A bearing is needed between a mopping robot's gearbox case and the hollow plastic pivot of its wheel carrier, which swivels at up to 200 rpm whenever the robot is blocked. Measured from the case's upper seat face, 13 mm across, the case's bore narrows from 9.76 mm to 9.59 mm at −10 mm, where a thrust washer turns; the pivot is 6.58 mm thick at its tip, at +1.0 mm, and widens downward by 1° per side. A gear's 9.8 mm collar turns above +1.3 mm and rests on the bearing when the robot is lifted; side load reaches 20 N, damp is likely, and production is 100,000 a year.

Pivot and case are both plastic housings, so a separate acetal sleeve gives the pivot a slippery partner. Greased, it bears 20 N over roughly 7 by 10 mm, a mean of 0.3 MPa.

Its outside follows the case's taper with 0.04 mm of grip, and its bore follows the pivot's with 0.2 mm of play. Both tapers also release it from the mould.

A flange 12 mm across and 1 mm thick lands on the seat face and sets the depth. The lower end then stops 0.2 mm short of the turning washer. The flange's top lies 0.3 mm under the gear's collar, which therefore runs free and is caught only on lifting; shut in there, the sleeve can't creep out.

The part in CadQuery (millimetres):

```python
"""Pivot sleeve. Greased. Its flange, on z = 0, is shut in between the case and the output gear."""

import math
import cadquery as cq

DRAFT, FINE = 1, 0.5  # degrees per side: pivot and bore; the sleeve's outside
RUN = 0.2
END_FLOAT = 0.3
GEAR_STEP = 3.6
FIRST_Z = 40.6
OUTPUT_Z = FIRST_Z + 2 * GEAR_STEP
TURRET_TOP = 35.2
PIVOT_D, SLEEVE_D, SLEEVE_FLANGE_D, SLEEVE_FLANGE_T = 7, 9.8, 12, 1  # slim and long, so that the turret swivels under full pull
WASHER_T = 1
PIVOT_TOP = OUTPUT_Z - 2 * END_FLOAT
THRUST_Z, SEAT_TOP = TURRET_TOP + WASHER_T, PIVOT_TOP - SLEEVE_FLANGE_T
SLEEVE_L = SEAT_TOP - THRUST_Z - RUN


def lean(height, angle=DRAFT):
    return height * math.tan(math.radians(angle))


def pivot_d(z):
    return PIVOT_D - 2 * lean(z - TURRET_TOP)


sleeve = (
    cq.Workplane("XZ")
    .polyline(
        [
            ((pivot_d(SEAT_TOP - SLEEVE_L) + RUN) / 2, -SLEEVE_L),
            (SLEEVE_D / 2 - lean(SLEEVE_L, FINE), -SLEEVE_L),
            (SLEEVE_D / 2, 0),
            (SLEEVE_FLANGE_D / 2, 0),
            (SLEEVE_FLANGE_D / 2, SLEEVE_FLANGE_T),
            ((pivot_d(PIVOT_TOP) + RUN) / 2, SLEEVE_FLANGE_T),
        ]
    )
    .close()
    .revolve(360, (0, 0), (0, 1))
)

result = sleeve
```
